- One side of a robot leg's first link. It closes the gear train, and the link's motor goes in and out through it.
- Datum: the vertical hip axis on the link's centreline; x outward, y up.
- Yoke at the hip: M2.5 threads at (0, ±12), 2.5 mm dowels at (-7.5, ±12).
- Motor case 28 x 18 mm, centred at x = 12.05.
- Flanged bearings: 9 mm outside at x = 33 and 49.5, 10 mm at x = 66.
- Spacers with M2.5 threads at (38.5, ±10.5).
- A sensor's fork needs a 2.5 mm pin at x = 77.25.
- Four 1.3 mm leads are to be held at the upper edge near x = 8.5.
- Room: 3 mm in thickness, as the next link swings outside. A gear sector lies at y = -15, a sensor at y = 15.9.
- The foot, 141.5 mm from the hip, pushes up with 13.7 N.
- The same piece serves left and right legs. Twelve a year, indoors.

Gear centres of 16.5 mm depend on this sheet, so its bearing and dowel seats are left out of the laser cutting from 2 mm 6061-T6, then spotted, drilled and reamed from the inner face in one set-up. A reamer alone would follow the laser's holes. The sheet's 2 mm leave 1 mm to the link outside.

The outline is 29.6 mm high at the yoke and 30 at the cable tie, and narrows to 27, with a round end of 13.5 mm radius about the last bearing. It is symmetrical about the centreline, since the plate is turned over for the other hand. From x = -10 to 4 both long edges lie 14.8 mm from the centreline, which leaves 0.2 mm to the gear sector. At 15 mm there would be no gap, and an edge cut 0.1 mm proud would hold the sector off the yoke. The link's other plate stands over the same sector, so its designer is asked to bring its edges in by the same 0.2 mm.

The window is 28.8 x 18.8 mm, 0.4 mm clear all round the motor. Notches in both long sides take a cable tie and leave strips 3 mm high. The yoke's screw holes beside the window leave 5.4 - 2.7 = 2.7 mm; these are the weakest places. If this plate carries half the moment, that is 13.7 × 0.133 / 2 = 0.91 N m. Over strips 27 mm apart it gives 34 N each, about 6 MPa. Each strip also takes a quarter of the push, 3.4 N, and bends about the window's middle, 5 mm from the notch's far edge: 17 N mm on 2 × 3² / 6 = 3 mm³ adds about 6 MPa. The sum is about 11 MPa. At the screw holes, 141.5 mm from the foot, 0.97 N m over 24.4 mm gives 40 N on 5.4 mm², about 7 MPa. There the 3.4 N act 12 mm from the window's middle: 41 N mm on 8 mm³ adds about 5 MPa. That makes about 12 MPa, and 6061-T6 yields at about 275 MPa.

The sensor's pin is pressed into a 2.49 mm hole. The bearing seats have a lead-in on the inner face.

CAD program (CadQuery, mm):

```python
"""Hip window plate."""

import cadquery as cq

SHEET = 2
LEAD_IN = 0.3
SLIP = 0.02
CLEAR = {2: 2.2, 2.5: 2.7, 3: 3.4, 4: 4.5}
DOWEL_D = 2.5
DOWEL_TIGHT, DOWEL_FREE = DOWEL_D - 0.01, DOWEL_D + SLIP  # reamed
SERVO_L = 28
SERVO_W = 18
SERVO_NOSE = 9.5
SERVO_CORNER = 1
SERVO_MID = SERVO_NOSE - SERVO_L / 2
SERVO_PLAY = 0.8  # across a servo's window, which it enters head first, so that its lead never passes
POT_PIN_R = 11.25
# number of teeth and module
SERVO_TEETH, DISC_TEETH = (13, 0.7), (34, 0.7)  # the motor's pinion and the disc gear that it drives
INPUT_TEETH, WHEEL_TEETH = (20, 0.5), (46, 0.5)  # the input shaft drives the middle gear or the knee gear
MIDDLE_TEETH, LIFT_TEETH = (18, 0.5), (48, 0.5)


def centres(pinion, wheel):
    return pinion[1] * (pinion[0] + wheel[0]) / 2


DISC_CENTRES, WHEEL_CENTRES = centres(SERVO_TEETH, DISC_TEETH), centres(INPUT_TEETH, WHEEL_TEETH)
LIFT_CENTRES = centres(MIDDLE_TEETH, LIFT_TEETH)
AXLE_BEARING_D, SHAFT_BEARING_D = 10, 9  # MF106, F684
AXLE_SEAT, SHAFT_SEAT = AXLE_BEARING_D - 0.01, SHAFT_BEARING_D - 0.01  # N7
HIP_L = 66
HIP_R = 13.5
HIP_TAIL = 10
YOKE_H, HIP_TAPER = 15, (10, 30)  # half the yoke's height, and where the hip link narrows
SECTOR_GAP, SECTOR_GAP_X = 0.2, (4, 5)  # the link's edges stand so far off the gear sector, and where they come out to the full height
MIDDLE_X = HIP_L - LIFT_CENTRES
HIP_DISC_X = MIDDLE_X - WHEEL_CENTRES
HIP_SERVO_X = HIP_DISC_X - DISC_CENTRES
SPACER_X = 38.5
SPACER_Y = 10.5
HIP_SPACERS = [(SPACER_X, y) for y in (-SPACER_Y, SPACER_Y)]
YOKE_SCREWS, YOKE_DOWELS = ([(x, y) for y in (-12, 12)] for x in (0, -7.5))
BAND_W = 1.8
HIP_TIE_X = 8.5
TIE_STRIP = 3
HIP_TIE = (HIP_TIE_X, YOKE_H - TIE_STRIP / 2)


def window(x, length, width, corner):
    return cq.Workplane("XY", origin=(x, 0, 0)).rect(length, width).extrude(SHEET).edges("|Z").fillet(corner)


def servo_window(x, tie):
    """With a notch in each long side for a cable tie."""
    opening = window(x, SERVO_L + SERVO_PLAY, SERVO_W + SERVO_PLAY, SERVO_CORNER)
    return opening.union(window(tie[0], BAND_W + 1, 2 * tie[1] - TIE_STRIP, 0.4))


def hip_link():
    low = YOKE_H - SECTOR_GAP
    edge = [(-HIP_TAIL, low), (SECTOR_GAP_X[0], low), (SECTOR_GAP_X[1], YOKE_H), (HIP_TAPER[0], YOKE_H), (HIP_TAPER[1], HIP_R), (HIP_L, HIP_R)]
    return (
        cq.Workplane("XY")
        .polyline(edge)
        .threePointArc((HIP_L + HIP_R, 0), (HIP_L, -HIP_R))
        .polyline([(x, -y) for x, y in edge[-2::-1]], includeCurrent=True)
        .close()
        .extrude(SHEET)
        .edges("|Z").edges("<X")
        .fillet(SHEET)
    )


SEAT_MIN = 6

plate = (
    hip_link()
    .cut(servo_window(HIP_SERVO_X + SERVO_MID, HIP_TIE))
    .faces(">Z").workplane(origin=(0, 0, 0))
    .pushPoints(YOKE_SCREWS + HIP_SPACERS).hole(CLEAR[2.5])
    .pushPoints(YOKE_DOWELS).hole(DOWEL_FREE)
    .pushPoints([(HIP_DISC_X, 0), (MIDDLE_X, 0)]).hole(SHAFT_SEAT)
    .pushPoints([(HIP_L, 0)]).hole(AXLE_SEAT)
    .pushPoints([(HIP_L + POT_PIN_R, 0)]).hole(DOWEL_TIGHT)
)

# The mouths of the reamed seats take a lead-in.
result = (
    plate.faces(">Z").edges("%CIRCLE")
    .filter(lambda e: SEAT_MIN / 2 <= e.radius() < HIP_R - 0.01)
    .chamfer(LEAD_IN)
)
```
